- Purpose: pass the push and pull of an adjusting spindle into a sliding sleeve that carries one side jaw of a paver clamp.
- Datum: the axis of the spindle, an M16 threaded rod parallel to the sleeve.
- The sleeve is a 90 × 70 mm tube with 3 mm walls. Its side wall stands 26 mm to one side of the axis, and its floor lies 10 mm above the axis.
- Pairs of thin M16 lock nuts, 24 mm across flats, bear on both faces of the part. The spindle turns in it.
- On the side away from the sleeve's wall, the pin heads of the jaw's linkage swing past 16.5 mm from the axis.
- Axial load: 3.6 kN when the jaw stalls.
- The sleeve has play on its beam, so the spindle may sit a millimetre or two off line.
- Rain and sand; plated after welding. 400 a year.

The trouble is the thin sleeve. The spindle pulls 26 mm off its side wall, which makes 3.6 kN × 26 mm = 94 Nm, and a plate welded only to that 3 mm wall would work it in and out. So the plate is L-shaped. It is welded up 50 mm of the side wall, and a toe reaches 45 mm under the floor, to bring part of the pull in near the corner and along the floor.

It is cut from 8 mm S355 by laser. Across the 82 mm section beside the wall, 94 Nm gives 94,000 / (82 × 8² / 6) = about 107 MPa.

The hole is 20 mm for the 16 mm rod. That leaves 2 mm all round for misalignment. The nuts' bearing faces, about 22.5 mm across, cover its whole edge up to 1.2 mm off line. At 2 mm they leave a gap of up to 0.8 mm on one side, but still bear on some 90 mm², at about 40 MPa. The toe tapers to 12 mm. The outer corners are rounded, and the piece is small enough to tumble.

The model, in CadQuery:

```python
"""Spindle bracket."""

import cadquery as cq

THICK = 8
BEAM_X, BEAM_Z = -85, 332
SLEEVE_W = 90
SLEEVE_H = 70
SPINDLE_X = -14
SPINDLE_Z = 287
SPINDLE_HOLE = 20
SPINDLE_TOE = (45, 12)


def rounded_plate(*corners):
    """A plate from a polygon; a third number rounds that corner."""
    plate = (
        cq.Workplane("XZ")
        .polyline([c[:2] for c in corners])
        .close()
        .extrude(THICK / 2, both=True)
    )
    for x, z, r in (c for c in corners if len(c) > 2):
        plate = plate.edges(cq.selectors.NearestToPointSelector((x, 0, z))).fillet(r)
    return plate


left, top = BEAM_X + SLEEVE_W / 2 - SPINDLE_X, BEAM_Z + 15 - SPINDLE_Z
toe, floor = left - SPINDLE_TOE[0], BEAM_Z - SLEEVE_H / 2 - SPINDLE_Z
bracket = rounded_plate(
    (toe, floor),
    (toe, floor - SPINDLE_TOE[1], 6),
    (left, -22, 10),
    (14, -22, 10),
    (14, top, 6),
    (left, top),
    (left, floor, 5),
)
spindle_hole = cq.Workplane("XZ").circle(SPINDLE_HOLE / 2).extrude(THICK, both=True)

result = bracket.cut(spindle_hole)
```
